Each of six suction cups on a glazing robot sits on a sprung stem that gives way by 14 mm and also carries the air. The stem slides in a guide with a 20.1 mm bore, 80 mm long. Ahead of the guide's front face is a spring, 60 mm long when fitted and 24 mm inside; ahead of that, the cup's flange has an M20 x 1.5 thread in a hub 22 mm long, with an O-ring in its front 2.3 mm that seals it to the cup; hardening sealant seals the stem in the thread.

The glass is 114 mm ahead of the guide. A cup carries 0.57 kN across the stem, or up to 1.6 kN if half the cups lose vacuum. Behind the guide, two M20 x 1.5 nuts, each up to 10 mm high, stop the stem, and a hose elbow with an R1/4 taper thread screws into a G1/4 thread in its end, with the same sealant. An M4 screw halfway along the guide must keep it from turning. Wet outdoor use; 480 a year.

Bending is worst where the stem enters the guide: 1.6 kN x 114 mm = 182 Nm. A 20 mm bar with an 8 mm air bore sees 238 MPa there, which S355 carries. It is turned from bar, 192 mm long, drilled from both ends and zinc-plated.

The front has 17 mm for the flange, with a relief so that the flange seats against the shoulder. Behind it comes a 23 mm collar, 46 mm long. It centres the spring and ends the stroke: 60 - 46 = 14 mm, so the spring is never crushed solid.

A 38 mm thread at the rear takes both nuts and leaves room for the elbow. The G1/4 thread is 13 mm deep inside it.

The keyway is 5 mm wide, and its floor lies 6.5 mm from the axis, which leaves 2.5 mm of wall over the air bore. Its centres are 16 mm apart, the stroke plus 1 mm at each end, so the screw never acts as the stop.

CAD program (FreeCAD, mm):

```python
"""Cup stem. z runs from its front end to the rear; with the cup at rest, the guide's front face is at z = 77."""

import FreeCAD as App
import Part
from FreeCAD import Vector

G14 = 13.157
TAP_DRILL = {4: 3.3, 5: 4.2, 6: 5, 8: 6.8, 10: 8.5, G14: 11.8}
RELIEF = 3
RELIEF_UNDER = 2.3
GUIDE_TUBE_L = 80
STEM_D, STEM_COLLAR, STEM_BORE, STEM_L, STEM_THREADS, STEM_TAP, CUP_TRAVEL = 20, 23, 8, 192, (17, 38), 13, 14
KEYWAY_W = 5
KEYWAY_FLOOR = 6.5
KEYWAY_OVER = 1
SPRING_L = 60


def rims(shape):
    """The round edges at both ends of a turned piece."""
    box = shape.BoundBox
    return [e for e in shape.Edges if isinstance(e.Curve, Part.Circle)
            and min(abs(e.CenterOfMass.z - box.ZMin), abs(e.CenterOfMass.z - box.ZMax)) < 0.01]


def drill(shape, d, depth, *places):
    """Holes into the part at hand, each from its place along z."""
    return shape.cut([Part.makeCylinder(d / 2, depth, place) for place in places])


def post(shape, d, length, *places):
    return shape.fuse([Part.makeCylinder(d / 2, length, place) for place in places]).removeSplitter()


KEYWAY_L, KEYWAY_AT = CUP_TRAVEL + 2 * KEYWAY_OVER, STEM_THREADS[0] + SPRING_L + (GUIDE_TUBE_L - CUP_TRAVEL) / 2

stem = Part.makeCylinder(STEM_D / 2, STEM_L)
stem = stem.makeChamfer(1, rims(stem))

relief_at = Vector(0, 0, STEM_THREADS[0] - RELIEF)
relief = Part.makeCylinder(STEM_D, RELIEF, relief_at)
relief = relief.cut(Part.makeCylinder((STEM_D - RELIEF_UNDER) / 2, RELIEF, relief_at))
stem = stem.cut(relief)

stem = post(stem, STEM_COLLAR, SPRING_L - CUP_TRAVEL, Vector(0, 0, STEM_THREADS[0]))  # inside the spring, it ends the stroke
stem = drill(stem, STEM_BORE, STEM_L, Vector(0, 0, 0))
stem = drill(stem, TAP_DRILL[G14], STEM_TAP + 4, Vector(0, 0, STEM_L - STEM_TAP - 4))
stem = drill(stem, G14, STEM_TAP, Vector(0, 0, STEM_L - STEM_TAP))

r = KEYWAY_W / 2
low, high = KEYWAY_AT - KEYWAY_L / 2, KEYWAY_AT + KEYWAY_L / 2
a = Vector(KEYWAY_FLOOR, -r, low)
b = Vector(KEYWAY_FLOOR, -r, high)
c = Vector(KEYWAY_FLOOR, r, high)
d = Vector(KEYWAY_FLOOR, r, low)
keyway = Part.Wire([
    Part.LineSegment(a, b).toShape(),
    Part.Arc(b, Vector(KEYWAY_FLOOR, 0, high + r), c).toShape(),
    Part.LineSegment(c, d).toShape(),
    Part.Arc(d, Vector(KEYWAY_FLOOR, 0, low - r), a).toShape(),
])
stem = stem.cut(Part.Face(keyway).extrude(Vector(STEM_D, 0, 0)))

result = stem.removeSplitter()
Part.show(result)
```
